At each end of a gym rack's rear cross-beam, this piece joins the beam to the 50 mm deep inner face of an upright. Heights are along the upright: the beam, 80 mm high and 40 mm deep, is centred at 1860 mm, and a 45 degree brace 30 mm deep lands between 1650 and 1720 mm. The upright has 11 mm holes on its centre line at 1620, 1770 and 1920 mm. Spare plates hung on one side of the rack only try to tip the upright sideways with up to 430 Nm, and this corner may have to take it all. Beam and brace are closed hollow tubes that get painted after joining; a 5 mm hole in the beam's underside opens into the brace. The yearly need is 600.

The sideways moment is best met by bolts far apart. Using all three holes, the outer pair stands 300 mm apart and sees 430 / 0.3 = 1.4 kN each, which is little for M10.

The piece is a laser-cut strip of 8 mm S235, 350 x 50 mm with 4 mm corners, as wide as the upright is deep. Beam and brace are welded to it. The longest free lever is the 30 mm from the lowest bolt to the brace; there 1.4 kN bends the plate to about 80 MPa.

The bolt holes lie clear of both tubes, with room for washers beside the welds. A fourth 11 mm hole, at 1860 mm, opens into the beam and vents it during coating, and the brace through it. Powder coating follows welding.

The part in CadQuery (millimetres):

```python
"""Rear plate."""

import cadquery as cq

TUBE_D = 50
PLATE = 8
HOLE_M10 = 11
HORNS = [420 + 575 * k for k in range(3)]
HORN_BOLTS = (-50, 50)
HORN_HOLES = [t + up for t in HORNS for up in HORN_BOLTS]
BEAM_BOLTS = [HORN_HOLES[-1] + 150 * k for k in range(3)]  # the lowest also holds the top horn, a peg for spare plates
BEAM_T = 1860

plate = (
    cq.Workplane("YZ", origin=(0, 0, BEAM_BOLTS[1]))
    .box(TUBE_D, BEAM_BOLTS[2] - BEAM_BOLTS[0] + TUBE_D, PLATE)
    .edges("|X")
    .fillet(4)
    .faces(">X")
    .workplane(origin=(0, 0, 0))
    .pushPoints([(0, t) for t in (*BEAM_BOLTS, BEAM_T)])  # the one in the beam vents it
    .hole(HOLE_M10)
)

result = plate
```
